Eight small supports hold the heaters of a tube furnace, each standing on the inner floor of a housing end cap and giving one M4 screw its hold. The screw's axis lies 33.5 mm above that floor, and the screw clamps two 1 mm stainless sheets against the support's front; the cap's front lip, 25 mm high, ends 2 mm ahead of this clamping face, and other parts leave 12 mm free on either side of the axis, but only 8 mm near the floor, where a cable clip's nut sits beside two of the eight. If the door's latch is forced, it pulls with about 420 N, 277 mm from the hinge axis, and the shut door pushes a heater, 142 mm from that axis, rearward with 420 x 277 / 142 = 820 N, which four supports share at their screws: 820 / 4 = 205 N each; 1,200 are needed a year, for dry indoor use.

A push of 205 N acts 33.5 mm above the floor, so the support is a small cantilever, and its bend is the weak place. I make it an angle of S235, laser-cut, bent, tapped, and welded to the cap by its foot.

The sheet is 4 mm thick and 14 mm wide. That leaves 1 mm between the foot and a clip's nut, which reaches 10.5 mm behind the clamping face, so on that side the weld keeps to the last 10 mm of the foot. At the bend, 205 x 31.5 = 6,460 N mm on a section of 14 x 4² / 6 = 37 mm³ gives about 173 MPa, under the steel's 235. Sheet of 3 mm would reach about 310 MPa and yield. The 4 mm also gives the M4 thread nearly six turns, so no nut is needed where none could be held.

The upright is 40 mm high, which carries the screw clear above the cap's lip and leaves 6.5 mm of metal over its axis. The foot runs 22 mm rearward, the way the push goes, and its last 14 mm lie flat. Its toe bears on the floor, and the weld where the flat begins sees about 205 x 33.5 / 14 = 490 N.

The part in build123d (millimetres):

```python
"""Cap lug. Welded into an end cap; it carries the heater, and the push of the shut door"""

from build123d import *

SHEET = 1.5  # the end cap's painted steel; the lug has its own thickness, LUG_T
HALF_H = 336
END = HALF_H / 2
LUG_T, LUG_W, LUG_FOOT, LUG_H = 4, 14, 22, 40
STRIP_SCREW_Z = 133


def outline(plane, points):
    """A polygon; a third number rounds that corner."""
    with BuildSketch(plane) as s:
        Polygon(*[p[:2] for p in points], align=None)
        for p in points:
            if len(p) > 2:
                fillet(s.vertices().sort_by_distance((p[0], p[1], 0))[0], p[2])
    return s.sketch


def dots(plane, places, d):
    with BuildSketch(plane) as s:
        with Locations(*places):
            Circle(d / 2)
    return s.sketch


def folded(plane, line, t):
    """The section of a folded sheet. The metal lies left of the line; a third number is the line's radius there."""
    corners = [Vector(p[0], p[1]) for p in line]
    ways = [(b - a).normalized() for a, b in zip(corners, corners[1:])]
    near, far = [], []
    for p, corner, before, after in zip(line, corners, ways[:1] + ways, ways + ways[-1:]):
        across = corner + Vector(0, 0, 1).cross(before + after) * (t / (1 + before.dot(after)))
        turn = before.cross(after).Z
        radius = p[2] if len(p) > 2 else 2 * t if turn > 0 else t
        bent = abs(turn) > 1e-6
        near.append((corner.X, corner.Y, radius)[:2 + bent])
        far.append((across.X, across.Y, radius - t if turn > 0 else radius + t)[:2 + bent])
    return outline(plane, near + far[::-1])


def pierce(sketch, reach=4):
    extrude(sketch, reach, both=True, mode=Mode.SUBTRACT)


with BuildPart() as p:
    extrude(folded(Plane.YZ, [(0, LUG_H), (0, 0), (LUG_FOOT, 0)], LUG_T), LUG_W / 2, both=True)
    pierce(dots(Plane.XZ, [(0, END - SHEET - STRIP_SCREW_Z)], 4))

result = p.part
```
